A robot's brakes are freed by six push buttons behind a steel lid. This part keeps water out of the button holes, yet lets a finger work each button.

- The lid has six 12 mm holes in a row, 18 mm apart. The datum is the middle of the row.
- A steel guard frame, 3 mm thick and 138 × 30 mm outside with 4 mm corners, lies over the row. Its window is 108 × 18 mm.
- Two M4 screws, 62 mm to either side of the datum, hold the frame. Their threads run right through the lid, and thread locker seals them. Screwed down, the frame stands 0.8 mm off the lid.
- Quench water, oily release agent and metal dust fall on it.
- 1,500 a year.

Six holes in one row can share one seal. A single closed sheet covers them all, so the only openings are the two for the frame's screws, and the thread locker shuts those.

Nitrile rubber stands oily release agent and bends under a finger. The sheet is 1 mm thick. At its screws the frame leaves 0.8 mm, so there it squeezes the rim by a fifth. Midway between them it can't. That squeeze takes about 1 MPa, or 6 N on each millimetre of a side bar 6 mm wide and 3 mm thick, and over the window's 108 mm the bar would bow by 6 × 108⁴ / (384 × 210,000 × 13.5) = 0.75 mm. It gives way instead, and the middle of each long side lies almost loose: clamped dry, the sheet would let water creep in to the buttons. So its whole border, 6 mm wide along the sides, is glued to the lid with an oil-proof nitrile contact adhesive, and pressed down all round before the frame goes on. To renew the sheet, the old one is peeled off and the lid cleaned. Inside the window the sheet stays free.

The outline follows the frame, 138 × 30 mm with 4 mm corners. That leaves a glued border 6 mm wide along the window's sides and 15 mm at its ends. The screw holes are 4.5 mm.

A flat shape with two holes needs no mould: a steel-rule die cuts it from strip in one stroke.

CAD program (build123d, mm):

```python
"""Button membrane."""

import math
from typing import NamedTuple
from build123d import *

PITCH = {3: 0.5, 4: 0.7, 5: 0.8, 6: 1, 8: 1.25, 10: 1.5, 12: 1.75, 16: 2, 20: 1.5, 27: 2}
CLEARANCE = {3: 3.4, 4: 4.5, 5: 5.5, 6: 6.6, 8: 9, 10: 11, 12: 13.5, 16: 17.5}
CAP_HEAD = {3: (5.5, 2.5), 4: (7, 3), 5: (8.5, 4), 6: (10, 5), 8: (13, 6), 10: (16, 8), 12: (18, 10), 16: (24, 14)}  # ISO 4762


class Holes(NamedTuple):
    """Like holes; each place is a mouth with z pointing out of the metal. end: cone, flat or through."""

    places: tuple
    d: float
    depth: float
    end: str = "through"
    thread: float = 0
    reamed: bool = False

    def moved(self, by):
        return self._replace(places=tuple(by * p for p in self.places))

    def from_below(self):
        return self._replace(places=tuple(p * Pos(0, 0, -self.depth) * Rot(180, 0, 0) for p in self.places))


class Bolts(NamedTuple):
    """Like screws; each place lies in the joint face with z toward the head. wall: tapped right through so much."""

    places: tuple
    m: int
    length: float
    grip: float
    wall: float = 0
    button: bool = False
    washer: tuple = ()

    def moved(self, by):
        return self._replace(places=tuple(by * p for p in self.places))

    def heads(self, above=0):
        return tuple(p * Pos(0, 0, self.grip + above) for p in self.places)

    def packing(self):
        return self.washer[2] if self.washer else 0

    def tapped(self):
        return tapped(self.places, self.m, self.wall or math.ceil(self.length - self.grip - self.packing() + 1.5 * PITCH[self.m]), bool(self.wall))

    def clear(self):
        return Holes(self.heads(), CLEARANCE[self.m], self.grip)

    def sunk(self, depth, d=0):
        return Holes(self.heads(depth), d or CAP_HEAD[self.m][0] + 2, depth, "flat")


def tapped(places, m, length, through=False):
    return Holes(tuple(places), m, length if through else length + math.ceil(3 * PITCH[m]), "through" if through else "cone", length)


def spot(axis, level, at=(0, 0)):
    return {"x": (level, *at), "y": (at[0], level, at[1]), "z": (*at, level)}[axis[-1]]


def facing(axis, level, at=(0, 0), turn=0):
    """A place at that level whose z points along "+x", "-y" and so on; at holds the other two coordinates."""
    across = (0, 1, 0) if axis[-1] == "x" else (1, 0, 0)
    return Location(Plane(spot(axis, level, at), across, spot(axis, -1 if axis[0] == "-" else 1))) * Rot(0, 0, turn)


def spots(axis, level, points):
    return tuple(facing(axis, level, p) for p in points)


def polar(r, angle, about=(0, 0)):
    return about[0] + r * math.cos(math.radians(angle)), about[1] + r * math.sin(math.radians(angle))


def ring(r, angles, about=(0, 0), start=0):
    angles = [start + 360 * k / angles for k in range(angles)] if isinstance(angles, int) else angles
    return [polar(r, a, about) for a in angles]


def corners(w, h, about=(0, 0)):
    return [(about[0] + a * w / 2, about[1] + b * h / 2) for a, b in ((1, 1), (-1, 1), (-1, -1), (1, -1))]


LID = 4
BRAKE_AT = (0, 75)
BUTTONS = [(18 * k - 45, -12) for k in range(6)]
GUARD_AT = (0, BRAKE_AT[1] - BUTTONS[0][1])
GUARD, GUARD_SCREWS, GUARD_GAP, MEMBRANE = (138, 30, 4), 62, 0.8, 1
GUARD_BOLTS = Bolts(spots("-z", -LID, ring(GUARD_SCREWS, 2, GUARD_AT)), 4, 8, GUARD_GAP + 3, LID)
CUT = Mode.SUBTRACT


def plane(axis, level):
    return {"x": Plane.YZ.offset(level), "y": Plane.XZ.offset(-level), "z": Plane.XY.offset(level)}[axis]


def outline(points):
    """A face inside corners (u, v), or (u, v, radius) where they are rounded."""
    stops = []
    for k, (u, v, *radius) in enumerate(points):
        here = Vector(u, v)
        back, on = ((Vector(*points[i % len(points)][:2]) - here).normalized() for i in (k - 1, k + 1))
        if radius and radius[0]:
            half = math.acos(back.dot(on)) / 2
            leg = radius[0] / math.tan(half)
            stops.append((here + back * leg, here + (back + on).normalized() * radius[0] * (1 / math.sin(half) - 1), here + on * leg))
        else:
            stops.append((here,))
    edges = []
    for stop, following in zip(stops, stops[1:] + stops[:1]):
        if len(stop) == 3:
            edges.append(Edge.make_three_point_arc(*stop))
        if (following[0] - stop[-1]).length > 1e-6:
            edges.append(Edge.make_line(stop[-1], following[0]))
    return Face(Wire(edges))


def oblong(w, h, r=0, at=(0, 0)):
    return outline([(*p, r) for p in corners(w, h, at)])


def slab(axis, faces, a, b, mode=Mode.ADD, edge=0):
    """Extrudes sketches from level a to level b; edge rounds the end at b."""
    faces = [plane(axis, a) * f for f in (faces if isinstance(faces, list) else [faces])]
    if not edge:
        return extrude(faces, abs(b - a), dir=spot(axis, math.copysign(1, b - a)), mode=mode)
    with BuildPart() as pad:
        extrude(faces, abs(b - a), dir=spot(axis, math.copysign(1, b - a)))
        fillet(pad.edges().group_by(Axis((0, 0, 0), spot(axis, b - a)))[-1], edge)
    return add(pad.part, mode=mode)


def cutter(profile):
    return Solid.revolve(Plane.XZ * outline(profile), 360, Axis.Z)


def drill(*sets):
    tools = []
    for h in sets:
        r = (h.d - PITCH[h.d] if h.thread and h.thread < h.depth else h.d) / 2
        wall = [(h.d / 2, 0), (h.d / 2, -h.thread), (r, -h.thread)] if r < h.d / 2 else [(r, 0)]
        tool = cutter([(0, 0), *wall, (r, -h.depth), (0, -h.depth - (0.6 * r if h.end == "cone" else 0))])
        tools += [tool.moved(p) for p in h.places]
    add(tools, mode=CUT)


with BuildPart() as membrane:
    slab("z", oblong(*GUARD), 0, MEMBRANE)  # glued to the lid all round, outside the guard's window of 108 x 18
    drill(Holes(spots("+z", MEMBRANE, ring(GUARD_SCREWS, 2)), CLEARANCE[GUARD_BOLTS.m], MEMBRANE))

result = membrane.part
```
